Two folding tools in a corkscrew's handle, a knife and a screw, need to snap into their folded and open positions, with one spring for both. Positions are from the handle's tail end, and across from a lengthwise line (plus toward the back): the knife turns at 8.9/+6.9 with flats 3.2 mm from its pin and a heel at 4.1 mm; a fixed fulcrum has its face at 27/+0.3; the screw turns at 83.4/−4.7 with flats at 3.0 mm and corners at 3.7 mm; and a fixed 7.5 mm spacer sits at 111.3/−1.7. The walls are 4.05 mm apart, the shut knife's edge lies at +4.9 and must not be touched, the open knife's shoulder needs a stop 3.8 mm tailward of its pin, and each tang wants about 60 N at rest and at most 160 N at the top of its cam; 200,000 a year, often wet.

The spring is one length of round-edged flat wire in stainless 420, bent soft on a wire former and then hardened to a spring temper. It is drawn free, as it leaves the former. Made to the shape in which it sits, it would press on neither tang, so it is bent 0.7° further than that at the knee, 5.5° less along the bow and 2.2° less at the hip; with the play of the pins taken up, that gives about 60 N on each tang at rest and up to 160 N on top of a cam.

It is 3.8 mm wide, which leaves 0.125 mm to each wall, and 2.5 mm thick. The hardest-worked place is the fulcrum: 160 N on the 18.3 mm leg, over a section modulus of 3.2 mm³, gives about 900 MPa. The hardened wire yields near 1,250 MPa.

From the fulcrum the leg runs along the knife's flat and ends square, 3.8 mm past the pin, where the open knife's shoulder butts on it. The other way it leads to the screw's tang, nearly straight when free; in the handle its load draws it into a shallow bow, which keeps about 2 mm away from the knife's edge.

A rolled eye wraps 300° round the spacer with 0.1 mm of clearance. Its inside radius of 3.85 mm is 1.5 thicknesses, which the soft wire can take.

The model, in CadQuery:

```python
"""Spring."""

from math import asin, atan2, degrees, tan
import cadquery as cq

LEVER_PIVOT, WORM_PIVOT, KNIFE_PIVOT = cq.Vector(-1.7, 111.3), cq.Vector(-4.7, 83.4), cq.Vector(6.9, 8.9)
SHEET = 1.2  # of handle and lever
LEVER_RIVET = (2.5, 4, 0.9, 0)
RUNNING = 0.2
LEVER_HOLE = LEVER_RIVET[0] + RUNNING
TANG_T = 4
SPACER = (LEVER_HOLE, 7.5, TANG_T)  # on the lever's rivet: it carries the spring's eye and keeps the walls apart
GRIP_BELLY = -0.9
TAB_Y = 27
WORM_LEAN = 2
TANG_W, TANG_R, TANG_LEAN = 6, 1.3, 2  # its square end is the cam
CAM = 3.2
SHOULDER = 3.8
SPRING_T, SPRING_W, SPRING_EDGE = 2.5, 3.8, 1
SPRING_BEND, BOW_R, BOW_LEAN = 20, 480, 5.2  # knee and hip; the bow from tab to worm, and its slant at the worm
HIP = 4  # it lies this far above the tang's corner
EYE_R, EYE_WRAP = (SPACER[1] + RUNNING + SPRING_T) / 2, 300  # rolled at an inside radius of 1.5 thicknesses
PRELOAD = (0.7, 5.5, 2.2)  # degrees that the load turns knee, bow and hip toward the belly; it is made without them


def turned(centre, angle):
    """A frame at centre, turned about Z."""
    return cq.Location(centre, cq.Vector(0, 0, 1), angle)


def on(frame, x, y):
    """A point given in a frame."""
    return cq.Vector((frame * cq.Location(cq.Vector(x, y, 0))).toTuple()[0])


def along(start, centre, radius):
    """A frame at centre, turned so that a line from start runs along its Y at X = -radius."""
    reach = centre - start
    return turned(centre, degrees(atan2(-reach.x, reach.y) + asin(radius / reach.Length)))


def bend(before, corner, after, radius):
    """The two ends of the arc that rounds a corner."""
    back, ahead = (before - corner).normalized(), (after - corner).normalized()
    setback = radius / tan(back.getAngle(ahead) / 2)
    return corner + back * setback, corner + ahead * setback


KNEE = cq.Vector(GRIP_BELLY + SHEET + SPRING_T / 2, TAB_Y)
ON_KNIFE = along(KNEE, KNIFE_PIVOT, -CAM - SPRING_T / 2) * turned(cq.Vector(0, 0, 0), 180)
WORM_CORNER = on(turned(WORM_PIVOT, WORM_LEAN + TANG_LEAN), TANG_W / 2 - TANG_R, TANG_W / 2 - TANG_R)
ON_WORM = turned(WORM_CORNER, BOW_LEAN) * cq.Location(cq.Vector(TANG_R + SPRING_T / 2, 0, 0))

END = on(ON_KNIFE, -CAM - SPRING_T / 2, -SHOULDER)


def spring_path():
    """From the end of the leg, over knee, bow and hip, to the end of the eye."""
    bow, hip = on(ON_WORM, 0, (TAB_Y - WORM_CORNER.y) / 2), on(ON_WORM, 0, HIP)
    eye = along(hip, LEVER_PIVOT, EYE_R)
    eye_start, eye_middle, eye_end = [
        on(eye * turned(cq.Vector(0, 0, 0), -angle), -EYE_R, 0) for angle in (0, EYE_WRAP / 2, EYE_WRAP)
    ]
    points = [END, KNEE, bow, hip, eye_start, eye_middle, eye_end]  # as it sits
    for i, angle in enumerate(PRELOAD, 1):  # let go, all beyond each bend swings toward the back
        swing = turned(points[i], -angle) * cq.Location(points[i] * -1)
        points[i + 1 :] = [on(swing, p.x, p.y) for p in points[i + 1 :]]
    eye_start, eye_middle, eye_end = points[4:]
    path = cq.Workplane("XY").moveTo(END.x, END.y)
    for i, radius in enumerate([SPRING_BEND, BOW_R, SPRING_BEND]):
        first, last = bend(*points[i : i + 3], radius)
        path = path.lineTo(first.x, first.y).tangentArcPoint(last, relative=False)
    return path.lineTo(eye_start.x, eye_start.y).threePointArc(eye_middle, eye_end).wire()


section = cq.Sketch().rect(SPRING_W, SPRING_T).vertices().fillet(SPRING_EDGE).reset()

result = (
    cq.Workplane(cq.Plane(origin=END, xDir=(0, 0, 1), normal=KNEE - END))
    .placeSketch(section)
    .sweep(spring_path())
)
```
